A survey float has to stand on hard ground without resting on its sounder. Design one of its four identical legs; we build 20 a year.

Datum: the ground, directly below an upright M8 bolt. The leg hangs from that bolt, against a face 235 mm up. At some corners the bolt is a socket screw driven from below, so a straight key must reach it. Two ties join the legs. A 12 mm tube runs inward from this leg at 60 mm up, in line with the bolt. An 8 mm rod runs lengthwise at 40 mm up, its outer side 32.7 mm inboard of the bolt. Both will be welded to the leg. The whole 30 kg may come down on this one foot, at any point of it. Under water in use.

One strip bent into a C gives foot, upright and head without a joint. It is 32 x 6 mm 316 stainless, laser-cut and bent twice to a 9 mm inside radius, and it welds readily to the ties.

The upright's inner face stands 32.7 mm inboard of the bolt, so the rod lies against it. The tube passes through a 12.3 mm hole at 60 mm. Head and foot both point outward, which puts the foot under the bolt, and an 11 mm hole there lets the key through. The foot is 50 mm long, with 3 mm corners.

The worst load is 294 N at the foot's outer end, 47 mm from the upright's middle: 13.8 N m. The weakest section is at the tube hole, where 19.7 mm of width remains: 13,800 / 118 mm³ = 117 MPa, against a yield of 205.

CAD program (CadQuery, mm):

```python
"""Leg. A C of flat bar: the web's inner face is y = 0, and foot and head point outward."""

import math
import cadquery as cq

WIDTH = 750
ROOT2 = math.sqrt(2)
CLEAR = {3: 3.4, 4: 4.5, 5: 5.5, 6: 6.6, 8: 9}  # clearance holes
BALL_D = 230
FLOAT_Y = (WIDTH - BALL_D) / 2
FLOAT_Z = 244
FIN_T = 18
FIN_BOLT_U, FIN_BOLT_W = -110, 77
LEG_T, LEG_W, LEG_R, LEG_Y, FOOT_L, FOOT_HOLE = 6, 32, 9, 204, 50, 11
CROSS_RAIL_Z = 60
RAIL_HOLE = 12.3
LEG_REACH = FLOAT_Y + (FIN_BOLT_U + FIN_BOLT_W) / ROOT2 - LEG_Y  # from the web's inner face to the bolt
LEG_TOP = FLOAT_Z - FIN_T / 2

bend = LEG_R + LEG_T  # outside radius
head_l = LEG_REACH + LEG_W / 2

leg = (
    cq.Workplane("YZ")
    .moveTo(FOOT_L, 0)
    .lineTo(bend, 0)
    .tangentArcPoint((0, bend), relative=False)
    .lineTo(0, LEG_TOP - bend)
    .tangentArcPoint((bend, LEG_TOP), relative=False)
    .lineTo(head_l, LEG_TOP)
    .lineTo(head_l, LEG_TOP - LEG_T)
    .lineTo(bend, LEG_TOP - LEG_T)
    .tangentArcPoint((LEG_T, LEG_TOP - bend), relative=False)
    .lineTo(LEG_T, bend)
    .tangentArcPoint((bend, LEG_T), relative=False)
    .lineTo(FOOT_L, LEG_T)
    .close()
    .extrude(LEG_W / 2, both=True)
)

# round the corners of the head, then of the foot
leg = leg.edges("|Z").edges(">Z").fillet(LEG_W / 2 - 1)
leg = leg.edges("|Z").edges("<Z").fillet(3)

head_hole = cq.Workplane("XY", origin=(0, LEG_REACH, LEG_TOP)).circle(CLEAR[8] / 2).extrude(-(LEG_T + 1))
# a long key reaches the screw above through it
foot_hole = cq.Workplane("XY", origin=(0, LEG_REACH, 0)).circle(FOOT_HOLE / 2).extrude(LEG_T + 1)
rail_hole = cq.Workplane("XZ", origin=(0, 0, CROSS_RAIL_Z)).circle(RAIL_HOLE / 2).extrude(-(LEG_T + 1))

result = leg.cut(head_hole).cut(foot_hole).cut(rail_hole)
```
